Sixteen M5 screws of class 10.9 clamp a robot's upper arm to its shoulder drive, and friction carries the torque. The arm's hub is cast aluminium, and the screw heads would sink into it. Design what goes between.

- The screws stand evenly on a 104 mm circle and pull 8 kN each. Heads are 8.5 mm in diameter.
- The hub has a flat seat, 126 mm outside, round a raised centre 62 mm in diameter. It is 26 mm thick under the screws.
- The screws are 40 mm long and need at least 8 mm in the drive's threads.
- Pressure on the aluminium: 100 MPa at most.
- The joint carries 670 N m at peak, both ways.
- It stays in view, in oily workshop air.
- 300 robots a year, one joint each.

A bare head bears on a ring of 8.5 over 5.5 mm, 33 mm², which is 242 MPa. A 10 mm washer still gives 146. Washers of 12 mm would just pass, at 90 MPa, but sixteen loose pieces take longer to fit, so one ring replaces them.

It is 5 mm thick. If the load spreads at 45°, each screw presses on a circle of about 18.5 mm, and the pressure falls to some 33 MPa. The thickness also leaves 40 − 26 − 5 = 9 mm of screw in the threads; 7 mm plate would leave too little.

The outside is 124 mm, 1 mm inside the edge of the seat, and the 62.6 mm hole slips over the raised centre. Sixteen holes of 5.5 mm complete it.

A flat ring is quickest to laser-cut from S355 plate. It is blackened, which suits a visible part that stays slightly oily.

The part in FreeCAD (millimetres):

```python
"""Shoulder ring."""

import math
import FreeCAD as App
import Part
from FreeCAD import Vector

CLEARANCE = {3: 3.4, 4: 4.5, 5: 5.5, 6: 6.6, 8: 9}


def polar(radius, angle):
    return radius * math.cos(math.radians(angle)), radius * math.sin(math.radians(angle))


def circle(diameter, count, first=0):
    return [polar(diameter / 2, first + 360 * k / count) for k in range(count)]


SHOULDER_BOLTS = circle(104, 16)
HUB = {"ring": 124, "centre": 62}
RING_THICKNESS = 5

outside = Part.makeCylinder(HUB["ring"] / 2, RING_THICKNESS)
inside = Part.makeCylinder((HUB["centre"] + 0.6) / 2, RING_THICKNESS + 2, Vector(0, 0, -1))
holes = [
    Part.makeCylinder(CLEARANCE[5] / 2, RING_THICKNESS + 2, Vector(x, y, -1))
    for x, y in SHOULDER_BOLTS
]

result = outside.cut([inside] + holes)
Part.show(result)
```
